We need the lower half of a toy dinosaur's upturned tail. Children press the tail down to make the toy bite, carry it by the tail and drop it from 850 mm.

Origin is the tail's pivot. Styling fixes the seam with the upper half:
- 5 mm below the pivot at the root, 15 mm to each side
- 56 mm back: 13 up, 11 to each side
- 90 back: 50 up, 6 to each side
- near the tip it climbs at 71°, leaning back

Along a line that rises 20° to the rear:
- a stiff lever blade, 9 mm wide, from 10 to 38 mm back and from 2.5 to 14.5 below the line. A 1.8 mm lug at each end reaches 1.6 mm further down; the lugs' inner faces lie 11.95 and 36.05 mm back.
- two 2.2 mm pegs of the upper half, square to the line, 47.6 and 82.4 mm back, standing 5 mm through the seam

The root reaches into the body's open rear end. A press ends after 9.7°, when this half meets the body's lower shell.

A press puts about 0.25 N m on the lever. 300,000 a year.

The tail can hit the floor first and is a handle as well. I mould it in PVC, which stands knocks better than a brittle plastic and cements well to the upper half. Walls are 2.2 mm, less up to 0.45 in the skin's wrinkles, which leaves 1.75.

The half leaves the mould square to the 20° line, not straight down. Near the tip the seam climbs at 71°. A vertical pull would meet it at only 19°, the tilted one at 39°, so the mould's edges there stay strong.

Three cross ribs, 1.6 mm thick, carry the blade at 13, 24 and 35 mm from the pivot. Their slots are 9.1 mm wide, 0.1 more than the blade, and their floors lie at its lower edge. The blade's lugs embrace the outer two ribs below the slots, where draft has thickened these to 1.8 mm, with 0.13 mm to spare at each end, so the tail cannot be pulled off lengthwise. A 1.2 mm spine ties the ribs together.

Two bosses of 4.4 mm take the upper half's pegs in holes of 2.27 mm. The last few millimetres of the tip are solid.

The model, in build123d:

```python
"""Tail bottom. x runs forward, y to the left, z up. The tail's pivot, the brief's origin, lies at x = -36, z = 77."""

import math
from bisect import bisect
from itertools import accumulate
from build123d import *

def polar(centre, radius, angle):
    return centre[0] + radius * math.cos(math.radians(angle)), centre[1] + radius * math.sin(math.radians(angle))


DRAFT = 1.0  # degrees, for a post whose call gives no other
RIB, RIB_DRAFT = 1.2, 0.6
PLAY = 0.2  # running fits
CEMENT = 0.1  # play of cemented pegs and slots
LEAD = 0.4  # lead-in chamfers
TAIL = (-36, 77)
TAIL_ROWS = [(-29, 96.6, -29, 70.5, -29, 56.6, 15, 2.6), (-36, 97.2, -36, 71.5, -36, 55.4, 15.2, 2.6), (-42, 98.2, -43, 72.7, -43.5, 56, 15.3, 2.5), (-53, 97.4, -58.5, 75.6, -61, 60, 15.4, 2.3), (-67, 98, -75, 79.5, -79, 67.3, 13.6, 2.1),
             (-82, 101.8, -92, 89.8, -98, 77.4, 11.4, 2.1), (-95.5, 107, -104.7, 101.5, -113, 89.4, 9.6, 2), (-107.5, 114.8, -115.6, 112.5, -125, 103.5, 8, 2), (-119.5, 128, -126, 127, -135, 121.5, 6.3, 2), (-127.5, 143, -133.3, 141.5, -140, 138.5, 5, 2),
             (-131, 149, -135.5, 148, -140.7, 146, 4.4, 2)]
TAIL_WALL, TAIL_DOME, TAIL_PULL, TAIL_LEAN = 2.2, 5.5, 20, 9  # the halves part 20 degrees off the upright
TAIL_ROOT = [(-29.8, 101), (-31.8, 95), (-35, 84), (-38.2, 71.8), (-38, 64), (-35.4, 56), (-33, 51)]
TAIL_KNOBS = [(2, 3, [(-41.5, 4)]), (2.2, 3, [(-47.5, 4.5)]), (1.8, 3, [(-55, 5)]), (1.2, 2.6, [(-62, 5)])]
TAIL_WRINKLES = [(34, 92, 5.2, 0.45)]
TAIL_FOLDS = {True: [(-0.5, 1.6, line) for line in ([(-53, 92), (-54.5, 78)], [(-63.5, 94), (-63, 79)], [(-72.5, 95.5), (-74.5, 82)], [(-80.5, 97), (-83.5, 87)])],  # creases of the upper half
              False: [(-0.4, 1.5, [(-141, 143.6), (-134, 144)])]}  # a crease across the tip of the lower half
BOSS = 4.4
PEG = 2.2
TAIL_RIBS, TAIL_BLADE = (-13, -24, -35), (-14.5, -2.5)  # across and along the tail's pull, from its pivot
TAIL_RIB = 1.6
TAIL_PEGS, TAIL_TIP = [(-84, 84.3), (-112, 109)], -117.5
PIVOT_HALF = 4.7


def eased(rows, step):
    """Sections at even steps, on curves that pass through the given ones and never overshoot them."""
    gaps = [sum(math.dist(a[k:k + 3], b[k:k + 3]) for k in (0, 3, 6)) / 3 for a, b in zip(rows, rows[1:])]
    rates = [[(v - u) / h for u, v in zip(a, b)] for a, b, h in zip(rows, rows[1:], gaps)]
    slopes = [rates[0], *([2 * p * q / (p + q) if p * q > 0 else 0 for p, q in zip(a, b)] for a, b in zip(rates, rates[1:])), rates[-1]]
    run = [0, *accumulate(gaps)]
    count, out = 6 * max(round(run[-1] / step / 6), 2) + 1, []
    for i in range(count + 1):
        s = i * run[-1] / count
        k = min(bisect(run, s), len(gaps)) - 1
        t, h = (s - run[k]) / gaps[k], gaps[k]
        out.append((s, [(1 + 2 * t) * (1 - t) ** 2 * a + t * (1 - t) ** 2 * h * p + t * t * (3 - 2 * t) * b + t * t * (t - 1) * h * q
                        for a, b, p, q in zip(rows[k], rows[k + 1], slopes[k], slopes[k + 1])]))
    return out


def corners(row):
    a, b, crown = (Vector(*row[k:k + 3]) for k in (0, 3, 6))
    return a, b, crown, (a + b) / 2


def inset(rows, wall):
    """The sections of the room that lies one wall inside."""
    out = []
    for k, row in enumerate(rows):
        *points, middle = corners(row)
        before, after = corners(rows[max(k - 1, 0)]), corners(rows[min(k + 1, len(rows) - 1)])
        ahead = (points[1] - points[0]).cross(points[2] - middle).normalized()
        moved = []
        for p, q, r in zip(points, before, after):
            inward = (middle - p).normalized()
            slope = (r - q).dot(inward) / (r - q).dot(ahead)
            moved += tuple(p + inward * (wall * min(math.hypot(1, slope), 1.8)))
        out.append((*moved, *row[9:]))
    return out


def closed(rows, depth, reach):
    """The sections with a dome of that depth after the last one, or with an open end drawn out by reach."""
    *points, middle = corners(rows[-1])
    ahead = (points[1] - points[0]).cross(points[2] - middle).normalized()
    ahead *= math.copysign(1, ahead.dot(middle - corners(rows[-2])[3]))
    steps = [(f, depth * math.sqrt(1 - f * f)) for f in (0.85, 0.68, 0.5, 0.3, 0.12)] if depth else [(1, reach)] * bool(reach)
    return rows + [(*(v for p in points for v in middle + (p - middle) * f + ahead * d), rows[-1][9], rows[-1][10] * f) for f, d in steps]


def arch(half, high, n, lean, count):
    """Evenly spaced (across, up) from an edge to the crown. n: 2 is an ellipse, 6 nearly square; the side leans in by the draft."""
    draft = min(math.tan(math.radians(lean)) * high, 0.5 * half)
    turns = [k * math.pi / 160 for k in range(81)]
    fine = [((half - draft * math.sin(t) ** (2 / n)) * max(math.cos(t), 0) ** (2 / n), high * math.sin(t) ** (2 / n)) for t in turns]
    run = [0, *accumulate(math.dist(a, b) for a, b in zip(fine, fine[1:]))]
    spots = [(min(bisect(run, s := run[-1] * k / count), 80) - 1, s) for k in range(count + 1)]
    return [tuple(a + (b - a) * (s - run[i]) / (run[i + 1] - run[i]) for a, b in zip(fine[i], fine[i + 1])) for i, s in spots]


def rounded(strokes):
    """The strokes with their corners rounded off."""
    for _ in range(2):
        strokes = [(height, radius, [line[0], *(tuple(u + (v - u) * t for u, v in zip(a, b)) for a, b in zip(line, line[1:]) for t in (0.25, 0.75)), line[-1]] if len(line) > 2 else line)
                   for height, radius, line in strokes]
    return [(height, radius, line, min(line)[0] - radius, max(line)[0] + radius) for height, radius, line in strokes]


def raised(strokes, p, q):
    """How far the strokes lift the skin at that place."""
    total = 0
    for height, radius, line, start, end in strokes:
        if start < p < end:
            near = radius
            for (a, b), (c, d) in zip(line, line[1:] or line):
                t = min(max(((p - a) * (c - a) + (q - b) * (d - b)) / ((c - a) ** 2 + (d - b) ** 2 or 1), 0), 1)
                near = min(near, math.hypot(p - a - t * (c - a), q - b - t * (d - b)))
            total += height * (1 - (near / radius) ** 2) ** 1.3
    return total


def creased(wrinkles, s, round_):
    """Depth of the wrinkles at s along the body; they wander and grow shallower in places as they run round it."""
    total = 0
    for start, end, pitch, depth in wrinkles:
        phase = (s + 0.3 * pitch * math.sin(round_ / 5 + s / 7)) / pitch
        strength = 0.7 + 0.3 * math.sin(round_ / 3.5 + 2.4 * phase)
        total += depth * strength * min(max(min(s - start, end - s) / pitch, 0), 1) * (0.5 + 0.5 * math.cos(2 * math.pi * phase)) ** 1.5
    return total


def sculpted(s, row, hand, lean, count, knobs, folds, wrinkles, slides):
    """One side of a section, from the edge to the crown, with its relief. Without slides, the skin under each lump is filled out to the draft."""
    a, b, crown, middle = corners(row)
    o, across, up = tuple(middle), tuple((b - a).normalized() * hand), tuple((crown - middle).normalized())
    plain, out = arch((b - a).length / 2, (crown - middle).length, row[9], lean, count), []
    for k, (u, v) in enumerate(plain):
        (u0, v0), (u1, v1) = plain[max(k - 1, 0)], plain[k + 1] if k < count else (-plain[-2][0], plain[-2][1])
        length = math.hypot(u1 - u0, v1 - v0)
        nu, nv, round_ = (v1 - v0) / length, (u0 - u1) / length, (count - k) * length / 2
        x, y, z = (o[i] + u * across[i] + v * up[i] for i in range(3))
        lift = raised(knobs, x, abs(y))
        swell = raised(folds, x, z + lift * up[2])
        if slides:
            out.append((u + swell * min(max(3 * u / plain[0][0] - 1.3, 0), 1), v + lift))
        else:
            swell = (swell - creased(wrinkles, s, round_)) * min(k / (0.15 * count), 1)
            out.append((u + swell * nu, v + swell * nv + lift))
    for k in range(count - 1, -1, -1) if not slides else ():
        out[k] = (max(out[k][0], out[k + 1][0] + 0.035 * abs(out[k + 1][1] - out[k][1]) + 0.002), out[k][1])
    return out


def skin(rows, wall=0, domes=(0, 0), past=0, step=2.5, count=10, lean=3, knobs=(), folds=(), wrinkles=(), slides=False):
    """A smooth solid through the sections; with wall, the room inside it. domes: depths that close its two ends; past: how far its sides run on beyond
    their edges; knobs: strokes seen from above; folds: strokes seen from the side; slides: the mould has side cores, so folds may overhang."""
    if wall:
        rows = inset([row for _, row in eased(rows, 4)], wall)
    for depth in domes:
        rows = closed(rows[::-1], depth and max(depth - wall, 1), 1 if wall else 0)
    wires, knobs, folds = [], rounded(knobs), rounded(folds)
    for s, row in eased(rows, step):
        a, b, crown, middle = corners(row)
        o, across, up = tuple(middle), tuple((b - a).normalized()), tuple((crown - middle).normalized())
        near, far = (sculpted(s, row, hand, lean, count, knobs, folds, wrinkles, slides) for hand in (-1, 1))
        skirt = [(0.035 * past * k / 3, -past * k / 3) for k in (3, 2, 1)] * bool(past)
        near, far = ([(side[0][0] + du, v) for du, v in skirt] + side for side in (near, far))
        outlines = [[(-u, v) for u, v in near] + far[-2::-1]]
        if row[10]:
            near, far = (arch(side[0][0], row[10], row[9], lean, count) for side in (near, far))
            outlines.append([(u, -v) for u, v in far] + [(-u, -v) for u, v in near[-2::-1]])
        edges = []
        for outline in outlines:
            poles = [tuple(o[i] + u * across[i] + v * up[i] for i in range(3)) for u, v in outline]
            edges.append(Edge.make_bspline(poles, [0] * 3 + list(range(len(poles) - 2)) + [len(poles) - 3] * 3, 3))
        wires.append(Wire(edges if row[10] else [*edges, Edge.make_line(poles[-1], poles[0])]))
    return Solid.make_loft(wires)


def tail_rows(upper):
    return [(x, -half, z, x, half, z, *((tx, 0, tz) if upper else (bx, 0, bz)), n, 0) for tx, tz, x, z, bx, bz, half, n in TAIL_ROWS]


def at(place, y=0):
    return Vector(place[0], y, place[1])


def post(root, tip, d, draft=DRAFT, lead=0):
    """A round boss, peg or core pin, d across at its tip; lead chamfers the tip."""
    way = Vector(tip) - Vector(root)
    if not draft:
        body = Solid.make_cylinder(d / 2, way.length, Plane(root, z_dir=way))
    else:
        body = Solid.make_cone(d / 2 + way.length * math.tan(math.radians(draft)), d / 2, way.length, Plane(root, z_dir=way))
    return body.chamfer(lead, None, body.edges().filter_by(GeomType.CIRCLE).sort_by(Axis(root, way))[-1:]) if lead else body


def rib(xs, ys, root, tip, draft=RIB_DRAFT):
    """A drafted block along z that covers xs by ys at its tip."""
    long, wide, high = abs(xs[1] - xs[0]), abs(ys[1] - ys[0]), abs(tip - root)
    grow = high * math.tan(math.radians(draft))
    wedge = Solid.make_wedge(long + 2 * grow, high, wide + 2 * grow, grow, grow, grow + long, grow + wide)
    return Pos(sum(xs) / 2, sum(ys) / 2, root) * Rot(X=math.copysign(90, tip - root)) * Pos(-long / 2 - grow, 0, -wide / 2 - grow) * wedge


def about(middle, size):
    return middle - size / 2, middle + size / 2


def side_wire(chains, y=0):
    """A closed outline in the side view: a curve through each chain of places, and a line from each chain to the next."""
    edges = []
    for chain, following in zip(chains, [*chains[1:], chains[0]]):
        points = [at(p, y) for p in chain]
        if len(points) > 1:
            edges.append(Edge.make_spline(points) if len(points) > 2 else Edge.make_line(*points))
        if chain[-1] != following[0]:
            edges.append(Edge.make_line(points[-1], at(following[0], y)))
    return Wire(edges)


def side_view(*chains, span=(-70, 70)):
    """All that lies inside that outline, from side to side."""
    return Solid.extrude(Face(side_wire(chains, span[0])), (0, span[1] - span[0], 0))


TAIL_FRAME = Pos(at(TAIL)) * Rot(Y=TAIL_PULL)
TAIL_SEAM = [TAIL_ROOT[3], *[(x, z) for _, _, x, z, *_ in TAIL_ROWS[2:]], (-138.5, 158)]


def along_pull(place, reach):
    return at(polar(place, reach, 90 - TAIL_PULL))


def tail_outline(upper):
    if upper:
        return [TAIL_ROOT[:4], TAIL_SEAM, [(-28, 160)]]
    return [TAIL_ROOT[:2:-1], [TAIL_SEAM[0], *[polar(p, CEMENT, -90 - TAIL_PULL) for p in TAIL_SEAM[1:]]], [(-150, 158)], [(-150, 51)]]


upper = False

way = 1 if upper else -1
slot, seam = about(0, 2 * (PIVOT_HALF - PLAY) + CEMENT), sum(TAIL_BLADE) / 2
with BuildPart() as room:
    add(skin(tail_rows(upper), TAIL_WALL, (0, TAIL_DOME), 2.5, 2, lean=TAIL_LEAN))
    add([TAIL_FRAME * (rib(about(u, TAIL_RIB), (-20, 20), way * 35, seam - way * 4) - rib(about(u, 6), slot, seam - way * 6, TAIL_BLADE[upper])) for u in TAIL_RIBS], mode=Mode.SUBTRACT)
    add(TAIL_FRAME * rib(TAIL_RIBS[::2], about(0, RIB), way * 35, TAIL_BLADE[upper] + way * 0.6), mode=Mode.SUBTRACT)  # a spine braces the ribs
    add([post(along_pull(p, way * 26), along_pull(p, -way * 4), 3.4 if upper else BOSS, 0.5) for p in TAIL_PEGS], mode=Mode.SUBTRACT)
    if not upper:
        add(TAIL_FRAME * rib((TAIL_TIP - 20, TAIL_TIP), (-10, 10), 10, 45, 3), mode=Mode.SUBTRACT)  # the tip is solid
with BuildPart() as half:
    add(skin(tail_rows(upper), 0, (0, TAIL_DOME), 1.5, 1.1, 18, TAIL_LEAN, knobs=TAIL_KNOBS * upper, folds=TAIL_FOLDS[upper], wrinkles=TAIL_WRINKLES))
    add(side_view(*tail_outline(upper)), mode=Mode.INTERSECT)
    add(room.part, mode=Mode.SUBTRACT)
    if upper:
        add([post(along_pull(p, 3), along_pull(p, -5), PEG, 0.5, LEAD) for p in TAIL_PEGS])
    else:
        add([post(along_pull(p, 5), along_pull(p, -7), PEG + CEMENT - 0.03, 0.5) for p in TAIL_PEGS], mode=Mode.SUBTRACT)

result = half.part
```
